Fillers, drains and sight glasses on a transformer's oil vessels all screw in with the same M27 x 2 thread. The vessels' walls are too thin to hold it, so each place needs a threaded seat.

- Bought fittings: 16 mm of thread, and a sealing collar 36 to 38 mm across.
- Vessels, all mild steel: a cylinder 500 mm across with a 4 mm wall, one 180 mm across with a 3 mm wall, a flat end 5 mm thick and a flat lid 12 mm thick.
- One part for all of these places.
- Oil tight at 0.55 bar, with hot mineral oil inside and weather outside.
- The thread must survive the heat of fixing the seat to the vessel.
- 1200 a year.

I make one plain ring that can be welded into a round hole in any of the vessels. It is turned from mild steel bar, which welds to the vessels without trouble.

The outside is 40 mm. That leaves 6.5 mm of wall round the thread, and a flat face of 38 mm inside its 1 mm chamfers, so even the widest collar seals on its full width.

The height is 25 mm. On the tightest curve, the 180 mm cylinder, the inner wall lies 5.3 mm below the crown at the ring's edge. Let in by 8 mm, the ring passes right through the wall all round, and 17 mm still stand outside. This keeps the sealing face away from the weld.

The M27 x 2 thread runs right through. A 16 mm fitting never bottoms in it, and a tap can clean it after welding. A drain leaves a few millimetres of oil behind the ring's inner lip, which I accept.

CAD program (build123d, mm):

```python
"""Plug socket."""

from build123d import *

PLUG_D = 27
SOCKET_D = 40
SOCKET_H = 25
FITTING_D = 25
PITCH = {3: 0.5, 5: 0.8, 6: 1, 8: 1.25, 10: 1.5, 12: 1.75, 16: 2, 20: 2.5, FITTING_D: 1.5, PLUG_D: 2, 32: 1.5}
EDGE = 0.5  # chamfer of turned edges where no other is given; this ring's are 1
CUT = Mode.SUBTRACT


def boss(d, start, end, mode=Mode.ADD):
    """A cylinder from point to point in the open part."""
    way = Vector(end) - Vector(start)
    with Locations(Plane(start, z_dir=way).location):
        Cylinder(d / 2, way.length, align=(Align.CENTER, Align.CENTER, Align.MIN), mode=mode)


def drill(d, start, end):
    boss(d, start, end, CUT)


def tap_drill(d):
    return {8: 6.8, 12: 10.2}.get(d, d - PITCH[d])


def tapped_hole(d, start, end, spare=3):
    """A thread in the open part, from start to end; its core hole goes that many pitches further, here out past the ring."""
    drill(d, start, end)
    drill(tap_drill(d), start, Vector(end) + (Vector(end) - Vector(start)).normalized() * spare * PITCH[d])


def outline(*points, mode=Mode.ADD):
    """A polygon in the open sketch."""
    area = sum(a[0] * b[1] - b[0] * a[1] for a, b in zip(points, points[1:] + points[:1]))
    Polygon(*(points if area > 0 else points[::-1]), align=None, mode=mode)


def near(sketch, *points):
    return [sketch.vertices().sort_by_distance((*p, 0))[0] for p in points]


def turned(z, *steps, bore=(), edge=EDGE, lead=None):
    """A stepped round along Z in the open part, from z upward; each step is a diameter and the height at which it ends.
    A bore is stepped likewise, and the edges are chamfered; lead is the chamfer of the two ends."""
    def line(steps):
        points = [(0, z)]
        for d, top in steps:
            points += [(d / 2, points[-1][1]), (d / 2, top)]
        return points[1:]

    outside, inside = line(steps), line(bore or [(0, steps[-1][1])])
    shoulders = [max(a, b) for a, b in zip(outside[1::2], outside[2::2]) if abs(a[0] - b[0]) > 3 * edge]
    mouths = [p for p in (inside[0], inside[-1]) if p[0]]
    with BuildSketch(Plane.XZ) as section:
        outline(*outside, *inside[::-1])
        chamfer(near(section, outside[0], outside[-1]), lead or edge)
        if shoulders + mouths:
            chamfer(near(section, *shoulders, *mouths), edge)
    revolve(section.sketch, Axis.Z)


d = SOCKET_D
height = SOCKET_H
thread = PLUG_D
depth = SOCKET_H

with BuildPart() as part:
    turned(0, (d, height), lead=1)
    tapped_hole(thread, (0, 0, height), (0, 0, height - depth))

result = part.part
```
